This is the fixed foot of a floor-mounted six-axis robot; 1,000 are needed a year. Measured from where upright axis 1 meets the floor, x to the rear, it takes eight M24 bolts at (±257, ±331) and (±331, ±257). A gearbox's fixed carrier sits at height 152, with a 200 spigot, eighteen M16 on a 280 circle, a 10 mm pin at x = -140 and an oil drain at (20, 78); its 440 case turns between heights 235 and 290. A 110 cable tube with a 128 collar at height 141 stands in the middle, and its cables leave to the rear into a sheet-metal box that starts at x = 384 and whose top is at height 200. The frame turns above height 268; its 42 mm stop pin hangs down to 187 on a 305 radius and must be stopped just past ±170°. Loads are about 28 kNm tilting in an emergency stop, 14 kN down and 12 kNm of twist, in wash water.

Tilting and twist have to pass from a 280 circle out to widely spaced bolts, over a hollow for cables. A ductile iron sand casting with a cored underside does this in one piece.

- **Feet:** four, on the diagonals, with 32 mm of iron under each bolt head. 28 kNm over a mean 588 mm between front and rear bolts is 48 kN, about 12 kN a bolt. The worst is tilting over a foot: the two bolts of the opposite foot, 832 mm away, take 34 kN, about 17 kN each.
- **Deck:** 32 mm thick, machined on both faces, so the carrier's screws come from below. Six ribs tie it to the skirt, whose wall is about 10 mm.
- **Neck:** it rises to 263 round the gearbox case, almost 6 mm clear, and leaves 5 mm to the frame.
- **Stop:** a block 48 mm wide at the rear meets the pin at about 171°.
- **Rear:** a tunnel 320 x 82 leads the cables out.
- **Front:** a plug in a recess opens the dry well round the gearbox, where an oil leak would show.

The model, in CadQuery:

```python
"""Base."""

import math
import cadquery as cq

STOCK = 3  # on the castings' machined faces
PLUG, PLUG_SPOT = 20, 35  # ISO 9974-1: the plug's captive seal lies on a flat spot face
SPOT_DEPTH = 2
CORNER_GLAND = 4  # the chamfer that squeezes an O-ring of 3 by 22%
DRILL_POINT = 0.3  # of the diameter, at 118 degrees


def polar(radius, angle, centre=(0, 0)):
    return centre[0] + radius * math.cos(math.radians(angle)), centre[1] + radius * math.sin(math.radians(angle))


def spaced(count, first=0):
    return [first + 360 * k / count for k in range(count)]


def circle_of(diameter, angles):
    return [polar(diameter / 2, angle) for angle in angles]


def grid(us, vs):
    return [(u, v) for u in us for v in vs]


def turned(part, angle):
    return part.rotate((0, 0, 0), (0, 0, 1), angle)


def oblong(u0, u1, v0, v1, r):
    """The four corner wheels of a rounded rectangle."""
    return [(u0 + r, v0 + r, r), (u1 - r, v0 + r, r), (u1 - r, v1 - r, r), (u0 + r, v1 - r, r)]


def belt(wheels, height, grow=0):
    """A wire of lines and arcs laid anticlockwise round equal wheels (u, v, r), grown by so much."""
    runs, edges = [], []
    for (u0, v0, r0), (u1, v1, r1) in zip(wheels, [*wheels[1:], wheels[0]]):
        out = math.degrees(math.atan2(v1 - v0, u1 - u0)) - 90
        runs.append((polar(r0 + grow, out, (u0, v0)), polar(r1 + grow, out, (u1, v1)), out))
    for (u, v, r), (_, arrive, before), (leave, end, after) in zip(wheels, [runs[-1], *runs], runs):
        middle = polar(r + grow, before + (after - before) % 360 / 2, (u, v))
        edges.append(cq.Edge.makeThreePointArc(*(cq.Vector(*p, height) for p in (arrive, middle, leave))))
        edges.append(cq.Edge.makeLine(cq.Vector(*leave, height), cq.Vector(*end, height)))
    return cq.Wire.assembleEdges(edges)


def lofted(*wires):
    return cq.Workplane(obj=cq.Solid.makeLoft(list(wires), True))


def slab(wheels, *levels):
    """Lofts an outline through levels, each (height, grow)."""
    return lofted(*(belt(wheels, *level) for level in levels))


def spun(profile):
    """Revolves a profile (radius, height) about the z axis; a third number rounds that corner."""
    sketch = cq.Sketch().polygon([corner[:2] for corner in [*profile, profile[0]]])
    for r, z, radius in (corner for corner in profile if len(corner) > 2):
        sketch = sketch.reset().vertices(cq.NearestToPointSelector((r, z, 0))).fillet(radius)
    return cq.Workplane("XZ").placeSketch(sketch.reset()).revolve(360, (0, 0, 0), (0, 1, 0))


def through(spots, d, low, high):
    """Upright round holes from one height to another."""
    return cq.Workplane("XY", origin=(0, 0, low)).pushPoints(spots).circle(d / 2).extrude(high - low)


def blind(plane, origin, spots, d, depth, drill, drilled):
    """Holes sunk into a face; each ends in the drill's point."""
    profile = [(0, 0), (d / 2, 0), (d / 2, -depth), (drill / 2, -depth), (drill / 2, -drilled), (0, -drilled - DRILL_POINT * drill)]
    tool = cq.Workplane("XZ").polyline(list(dict.fromkeys(profile))).close().revolve(360, (0, 0, 0), (0, 1, 0)).val()
    return cq.Workplane(plane, origin=origin).pushPoints(spots).eachpoint(lambda place: tool.moved(place), True)


SPIGOT = 6
REDUCER_SPIGOT = 200
OUT_HOLES = circle_of(280, spaced(18, 10))
OIL_DRAIN = (20, 78)
FOOT_TIP, FOOT_NOSE, FOOT_HALF, FOOT_H, SOLE = 505, 27, 127, 34, 4  # along and across a diagonal
FOOT_BOLT, FOOT_BOLT_D, FOOT_SPOT = (416, 52), 30, 50
FOOT_GUIDE, FOOT_JACK = (450, 20), (484, -13)
NECK_R, NECK_TOP, NECK_BORE = 239, 263, 226
BASE_SHELL = [(0, SOLE), (346, SOLE), (345, 14), (340, 16), (335, 108, 10), (272, 148, 10), (266, 176, 6), (246, 184, 10), (NECK_R, NECK_TOP + STOCK), (0, NECK_TOP + STOCK)]
RIB_ANGLES = [side * angle for side in (-1, 1) for angle in range(25, 161, 15)]
DECK_UNDER, DECK_TOP = 120, 152
TUBE_D = 110
TUBE_COLLAR = 128
TUBE_SEAT = 141
WELL_FLOOR, WELL_UNDER = 146, 124
BOX_FRONT = 384
BOX_TOP = 200
BOX_WALL, EARTH = 345, (150, 140)
BOX_SLANT = 120  # x - |y| on the slanted faces
LID_SCREWS = grid([368], (-131, 131))
SIDE_SCREWS = grid((-232, 232), (55, 155))
SCOOP_X, SCOOP_PLUG_Z = -258, 164


def on_feet(*spots):
    """Spots (along, across) of one foot, mirrored to all four."""
    return [(sx * (a - t) / math.sqrt(2), sy * (a + t) / math.sqrt(2)) for sx, sy in grid((-1, 1), (-1, 1)) for a, t in spots]


FOOT_BOLTS = on_feet(FOOT_BOLT, (FOOT_BOLT[0], -FOOT_BOLT[1]))


def foot_outline(inner=270):
    side = FOOT_TIP + FOOT_NOSE - FOOT_HALF
    corners = [(inner + 8, 8 - FOOT_HALF), (side - 3, 8 - FOOT_HALF), (FOOT_TIP - 8, 3 - FOOT_NOSE), (FOOT_TIP - 8, FOOT_NOSE - 3), (side - 3, FOOT_HALF - 8), (inner + 8, FOOT_HALF - 8)]
    return [(a, t, 8) for a, t in corners]


def scoop(grow):
    """The recess at the front. Its plug opens the dry well, where a leak of reducer 1 would show."""
    return lofted(*(
        belt(oblong(-380, front + grow, -half - grow, half + grow, 12 + grow), z - grow * (z < 150))
        for z, front, half in ((24, -338, 72), (108, SCOOP_X - 2, 74), (190, SCOOP_X, 76))
    ))


def base_rib():
    return slab(oblong(244, 318, -24, 24, 14), (116, 0), (171, -8)).faces(">Z").edges().fillet(4)


def base_foot(sides):
    """A foot along +x, with a gusset on those sides."""
    foot = slab(foot_outline(), (SOLE, 0), (FOOT_H, -1.5))
    foot = foot.union(slab(foot_outline(330), (-STOCK, -3), (SOLE, -2)))
    for middle in (side * (FOOT_HALF - 16) for side in sides):
        foot = foot.union(slab(oblong(290, 398, middle - 13, middle + 13, 6), (FOOT_H - 4, 0), (125, -3)))
    slope = cq.Plane(origin=(392, 0, 86), xDir=(1, 0, -0.3), normal=(0.3, 0, 1))
    return foot.cut(cq.Workplane(slope).rect(600, 600).extrude(200))


def base_tail():
    """The rear box."""
    def tail(front, out, z):
        corners = [(front, BOX_SLANT - front - out), (BOX_FRONT, BOX_SLANT - BOX_FRONT - out), (BOX_FRONT, BOX_FRONT - BOX_SLANT + out), (front, front - BOX_SLANT + out)]
        return cq.Wire.makePolygon([cq.Vector(x, y, z) for x, y in corners], close=True)

    return lofted(tail(262, 6, SOLE), tail(334, 0, BOX_TOP))


def base_body():
    base = spun(BASE_SHELL).cut(scoop(0))
    boss = cq.Solid.makeCone(18, 16, 8, cq.Vector(SCOOP_X + 4, 0, SCOOP_PLUG_Z), cq.Vector(-1, 0, 0))
    base = base.union(cq.Workplane(obj=boss)).union(base_tail())
    base = base.union(slab(oblong(282, 345, -24, 24, 8), (112, 3.5), (222, 0)))  # the stop of axis 1
    for angle, sides in ((45, [1]), (135, [-1, 1]), (225, [-1, 1]), (315, [-1])):
        base = base.union(turned(base_foot(sides), angle))
    rib = base_rib()
    for angle in RIB_ANGLES:
        base = base.union(turned(rib, angle))
    return base


def base_room():
    """Under the deck, the well of the reducer, and the tunnel to the rear box."""
    room = spun([(0, -STOCK), (331, -STOCK), (325, 102, 10), (274, 133, 20), (228, WELL_UNDER), (176, WELL_UNDER),
                 (170, 118.75), (170, DECK_UNDER), (0, DECK_UNDER)])
    room = room.cut(scoop(11))
    web = slab([(190, 0, 7), (340, 0, 7)], (75, 0), (140, 2))
    for angle in (45, 90, 135, 225, 270, 315):
        room = room.cut(turned(web, angle))
    bore, collar, spigot = TUBE_D / 2, TUBE_COLLAR / 2 + 1, REDUCER_SPIGOT / 2
    well = spun([(0, DECK_UNDER - 1), (bore, DECK_UNDER - 1), (bore, TUBE_SEAT - CORNER_GLAND), (bore + CORNER_GLAND, TUBE_SEAT),
                 (collar, TUBE_SEAT), (collar, DECK_TOP - SPIGOT), (spigot, DECK_TOP - SPIGOT), (spigot, DECK_TOP - 1), (spigot + 1, DECK_TOP),
                 (172, DECK_TOP), (176, WELL_FLOOR), (NECK_BORE - 2, WELL_FLOOR, 6), (NECK_BORE, NECK_TOP + STOCK), (0, NECK_TOP + STOCK)])
    tunnel = cq.Workplane("YZ", origin=(250, 0, 63)).rect(320, 82).extrude(BOX_FRONT - 250).edges("|X").fillet(15)
    box = cq.Workplane("YZ", origin=(BOX_WALL, 0, 103)).rect(400, 162).extrude(BOX_FRONT - BOX_WALL).edges("|X").fillet(15)
    return room.union(well).union(tunnel).union(box)


piece = base_body().cut(base_room())

# milled faces: the soles of the feet and the top of the neck
piece = piece.cut(cq.Workplane("XY").circle(FOOT_TIP + 20).extrude(-STOCK))
piece = piece.cut(cq.Workplane("XY", origin=(0, 0, NECK_TOP)).circle(NECK_R + 2).extrude(STOCK))

# the well's drains, the carrier's screws and dowel
piece = piece.cut(through(circle_of(400, (20, 200)), 11, WELL_UNDER - 1, WELL_FLOOR))
piece = piece.cut(through(OUT_HOLES, 17.5, DECK_UNDER, DECK_TOP))
piece = piece.cut(blind("XY", (0, 0, DECK_TOP), [(-140, 0)], 10, 12.5, 9.9, 12.5))

# a hose leads from the oil port to a valve in the rear panel
piece = piece.cut(through([OIL_DRAIN], PLUG, DECK_UNDER, DECK_TOP - SPIGOT))

# the plug of the dry well
plug = cq.Workplane("YZ", origin=(SCOOP_X - 4, 0, SCOOP_PLUG_Z))
piece = piece.cut(plug.circle(PLUG_SPOT / 2).extrude(SPOT_DEPTH))
plug = cq.Workplane("YZ", origin=(SCOOP_X - 4, 0, SCOOP_PLUG_Z))
piece = piece.cut(plug.circle(PLUG / 2).extrude(38))

# the feet
piece = piece.cut(through(FOOT_BOLTS, FOOT_BOLT_D, 0, FOOT_H))
piece = piece.cut(through(FOOT_BOLTS, FOOT_SPOT, FOOT_H - SPOT_DEPTH, FOOT_H))
piece = piece.cut(through(on_feet(FOOT_GUIDE), 20, 0, FOOT_H))
piece = piece.cut(through(on_feet(FOOT_JACK), 16, 0, FOOT_H))

# the rear box: earth, lid and side screws
piece = piece.cut(blind("YZ", (BOX_WALL, 0, 0), [EARTH], 8, 14, 6.8, 17.75))
piece = piece.cut(through(LID_SCREWS, 6, BOX_TOP - 16, BOX_TOP))
piece = piece.cut(blind("YZ", (BOX_FRONT, 0, 0), SIDE_SCREWS, 6, 13, 5, 16))

# takes a pin of the gauge that sets the axis's zero
piece = piece.cut(blind("ZX", (0, NECK_R + 3, NECK_TOP - 12), [(0, 0)], 6, 10, 5.9, 10))

result = piece
```
